Line projectors on both sides of a tow tug draw a red line on the floor beside it. Each hangs on an upright square post; design its holder. 120 a year.

Datum: the middle of the post's outer face, at the height of two M4 threads, 10 mm ahead of it and 4 mm behind. The face is 44 mm wide, of which 36 mm are flat.

The projector is an upright cylinder, 40 mm in diameter, weighing 136 g. Its axis stands 38 mm out from the face, abreast of the datum. At its back, 21 mm behind the axis and level with the datum, is a flat boss with one M6 thread. The lamp points down and out by about 20°, and the fitter sets that angle on each tug.

It works in rain and vibration, within reach of hands.

The boss faces backward and the post's face outward, so an angle joins them: one strip of S235, 3.04 mm thick and 20 mm wide, laser-cut and bent once.

The foot lies on the post's face and is 42 mm long, with two 4.5 mm holes. The rear hole is 13 mm from the start of the bend, so the screw's head lands on flat metal.

The leg stands 48 mm out. Its front face is 21 mm behind the datum, where the boss is, and one 6.6 mm hole at 38 mm takes the M6 screw. This single screw is also the pivot: the fitter loosens it, tilts the lamp and tightens it again, with no slot needed.

For 136 g the strip is far stronger than it must be; the thickness keeps the line from trembling. The cut edges are tumbled, as hands reach them, before powder coating.

CAD program (FreeCAD, mm):

```python
"""Projector bracket. Its origin is the datum on the post's face; x runs backward, z out of that face, and y is upright."""

import math

import FreeCAD as App
import Part
from FreeCAD import Vector

UP = Vector(0, 0, 1)
RIGHT = Vector(1, 0, 0)

GAUGE, GAUGE_R = 3.04, 4  # the strip's thickness, and its inside bend radius
CLEAR = {3: 3.4, 4: 4.5, 5: 5.5, 6: 6.6, 8: 9, 10: 11, 12: 13.5, 16: 17.5}
PROJECTOR_SCREWS = [Vector(x, 0, GAUGE) for x in (-10, 4)]
PROJECTOR_OUT = 38
PROJECTOR_BACK = 24
PROJECTOR_PIVOT = Vector(PROJECTOR_BACK, 0, PROJECTOR_OUT)


def holes(places, out, diameter, depth):
    """Cylinders that go down from places on a face; out points out of that face."""
    return [Part.makeCylinder(diameter / 2, depth, place, out * -1) for place in places]


def folded(start, back, top, thickness, radius, y):
    """The section of a bent sheet: its outer face runs from start along x to back, then up to top. The radius is inside."""
    outer = radius + thickness
    bend_x, bend_z = back - outer, outer
    slant = math.sqrt(0.5)

    def bend(r):
        return Part.Arc(
            Vector(bend_x, y, bend_z - r),
            Vector(bend_x + r * slant, y, bend_z - r * slant),
            Vector(bend_x + r, y, bend_z),
        ).toShape()

    a = Vector(start, y, 0)
    b = Vector(bend_x, y, 0)
    c = Vector(back, y, bend_z)
    d = Vector(back, y, top)
    e = Vector(back - thickness, y, top)
    f = Vector(back - thickness, y, bend_z)
    g = Vector(bend_x, y, thickness)
    h = Vector(start, y, thickness)
    return Part.Face(Part.Wire([
        Part.makeLine(a, b),
        bend(outer),
        Part.makeLine(c, d),
        Part.makeLine(d, e),
        Part.makeLine(e, f),
        bend(radius),
        Part.makeLine(g, h),
        Part.makeLine(h, a),
    ]))


section = folded(-18, PROJECTOR_BACK, PROJECTOR_OUT + 10, GAUGE, GAUGE_R, -10)
bracket = section.extrude(Vector(0, 20, 0))
bracket = bracket.cut(holes(PROJECTOR_SCREWS, UP, CLEAR[4], GAUGE))
bracket = bracket.cut(holes([PROJECTOR_PIVOT], RIGHT, CLEAR[6], GAUGE))

result = bracket
Part.show(result)
```
